On top of a robot's elbow rides a sheet-metal box with air valves and a small circuit board. The box floor is too thin to carry them, so they need a base under it.

From the centre of the box floor, which is 338 × 132 mm, x forward:
- the elbow offers four M6 fixings at x −71 and −31, y ±24, each on a 16 mm round spacer
- four lid posts stand at (±154, ±52), held by M4 screws from below; the screw at (−154, 52) also clamps the box's earth wire under the plate, on a toothed washer that needs bare metal
- the valve manifold is held from above by M4 screws at (62, 38) and (62, −22)
- the board is held by M3 screws on a 50 mm square centred on (−116, 20)

The front end overhangs, and fitters lean on it: allow 300 N there. Every gram is swung about with the arm. Grinding dust is everywhere outside the box. 800 a year.

The fixings sit toward the rear, so a hand on the front edge works on a 200 mm lever. With 300 N that is 60 N·m. A 6 mm plate, 132 mm wide less two holes, has a section modulus of about 710 mm³, which gives 84 MPa. 5052-H32 aluminium holds that at a third of steel's weight.

The plate matches the box floor, 338 × 132 mm, and so supports it to the edges. The outline and clearance holes are laser-cut: four of 6.6 mm for the elbow screws and four of 4.5 mm for the lid posts.

The manifold and the board are screwed down from above, and nuts below would be out of reach once the box is on the arm. Their two M4 and four M3 threads are therefore tapped through the plate, with at least 1.5 diameters of engagement. Powder coating finishes it, with the six threads plugged and a 12 mm circle masked on the underside round the post hole at (−154, 52), where the earth washer bites.

The model, in FreeCAD:

```python
"""Equipment plate."""

import FreeCAD as App
import Part
from FreeCAD import Vector

CLEAR = {3: 3.4, 4: 4.5, 5: 5.5, 6: 6.6, 8: 9, 10: 11, 12: 13.5, 16: 18}

GEARBOX_TOP = 92
TOP_PAD = [Vector(x, y, GEARBOX_TOP) for x in (150, 190) for y in (-24, 24)]
BOX_LENGTH = 338
BOX_WIDTH = 132
PLATE_THICK = 6
BOX_SPACER = 18
BOX = Vector(221, 0, GEARBOX_TOP + BOX_SPACER + PLATE_THICK)  # under the middle of its floor
BOX_BOLTS = [Vector(p.x - BOX.x, p.y, 0) for p in TOP_PAD]
PILLARS = [Vector(x, y, 0) for x in (-154, 154) for y in (-52, 52)]
VALVES, VALVE_SCREWS = Vector(62, 8, 0), [Vector(0, y, 0) for y in (-30, 30)]
BOARD = Vector(-116, 20, 0)
BOARD_SCREWS = [Vector(x, y, 0) for x in (-25, 25) for y in (-25, 25)]


def drill(d, places):
    """Cylinders of diameter d through the plate, down from its top."""
    return [Part.makeCylinder(d / 2, PLATE_THICK, p, Vector(0, 0, -1)) for p in places]


PLATE_THREADS = [(4, [VALVES + p for p in VALVE_SCREWS]), (3, [BOARD + p for p in BOARD_SCREWS])]

plate = Part.makeBox(BOX_LENGTH, BOX_WIDTH, PLATE_THICK, Vector(-BOX_LENGTH / 2, -BOX_WIDTH / 2, -PLATE_THICK))
corners = [e for e in plate.Edges if e.BoundBox.ZLength > PLATE_THICK / 2]
plate = plate.makeFillet(4, corners)

holes = drill(CLEAR[6], BOX_BOLTS) + drill(CLEAR[4], PILLARS)
for d, places in PLATE_THREADS:
    holes += drill(d, places)

result = plate.cut(holes)
Part.show(result)
```
